- Upper pivot of a glass door. It stands still while a plastic socket of 15 mm bore turns round it.
- Measured from the mouth of its seat, the free end must stand 26.5 mm out.
- The door swings daily and loads the pin sideways with up to 360 N, 17 mm from the seat. While it is being hung, the door tilts on the pin.
- The seat is in a steel carrier: 13 mm H7, 11 mm deep, with a 118° conical floor. A 10 mm hole runs on from the floor and opens in a 90° countersink, 13 mm across, 16 mm from the mouth. The pin must not pull out when the door is lifted off.
- Indoors, sometimes damp. Quantity: 20,000 a year.

A plain cylinder would jam in the socket as the door tilts, so the working end is a barrel: 14.94 mm at its widest, falling to 13 mm at both ends over about 19 mm. Only the widest part runs close in the bore.

The neck keeps its 13.01 mm diameter from the barrel into the seat, with no step where bending is greatest. There the stress is 360 × 17 / (π × 13³ / 32) = 28 MPa. Steel S355 yields at 355 MPa, so plain structural steel is ample.

The neck is a light press fit and its conical shoulder stands on the seat's floor, which sets the height. The tail is riveted into the countersink and holds the pin against pulling. Tail, shoulder and barrel are turned from bar in one chucking, so they run true to each other; zinc plating follows, then riveting.

The part in FreeCAD (millimetres):

```python
"""Pivot pin."""

from math import radians, tan

import FreeCAD as App
import Part
from FreeCAD import Vector

ARM = 53
SOCKET_D, PIN_PLAY = 15, 0.06  # it runs in the trade's 15 mm socket in the door's top patch
PIN_D = SOCKET_D - PIN_PLAY
BARREL_L, PIN_OUT, PIN_EDGE, CENTRE_D = 19, 21, 0.3, 1.5
SEAT_D, SEAT_L, SEAT_TIGHT = 13, 11, 0.01  # the neck runs on into an H7 seat without a step; the zinc adds 0.03
NECK_D = SEAT_D + SEAT_TIGHT
TAIL_D, TAIL_HOLE, RIVET_D, RIVET_STOCK, LEAD_IN = 9.9, 10, 13, 0.7, 0.5
DRILL_POINT = 118  # the floor of the seat, on which the pin's shoulder stands
BAR_TOP = ARM - 2.5
DISH_D = 19
DISH_DEEP = (DISH_D - SEAT_D) / 2
BAR_H = 19
PIN_H, TAIL_L = ARM + PIN_OUT - BAR_TOP + DISH_DEEP, BAR_H - DISH_DEEP


def pin_shoulder(tail):
    """Radius and height from the tail, over the cone that meets the seat's floor, to the end of the neck's lead-in."""
    cone = [(r, -SEAT_L - (SEAT_D / 2 - r) / tan(radians(DRILL_POINT / 2))) for r in (tail, SEAT_D / 2 - LEAD_IN)]
    return [*cone, (NECK_D / 2, 2 * LEAD_IN - SEAT_L)]


riveted = True

neck, head = NECK_D / 2, RIVET_D / 2
if riveted:
    tail = TAIL_HOLE / 2
    end = [(0, -TAIL_L), (head, -TAIL_L), (tail, head - tail - TAIL_L)]
else:
    tail, tip = TAIL_D / 2, -TAIL_L - RIVET_STOCK
    end = [(0, tip), (tail - LEAD_IN, tip), (tail, tip + 2 * LEAD_IN)]

barrel_start = Vector(neck, 0, PIN_H - BARREL_L)
barrel_mid = Vector(PIN_D / 2, 0, PIN_H - (BARREL_L + PIN_EDGE) / 2)
barrel_end = Vector(neck, 0, PIN_H - PIN_EDGE)
barrel = Part.Arc(barrel_start, barrel_mid, barrel_end).toShape()
points = [(neck - PIN_EDGE, PIN_H), (CENTRE_D / 2, PIN_H), (0, PIN_H - CENTRE_D / 2),
          *end, *pin_shoulder(tail)]
outline = Part.makePolygon([barrel_end, *[Vector(r, 0, z) for r, z in points], barrel_start])
profile = Part.Face(Part.Wire([barrel, *outline.Edges]))
pin = profile.revolve(Vector(0, 0, 0), Vector(0, 0, 1), 360)

result = pin
Part.show(result)
```
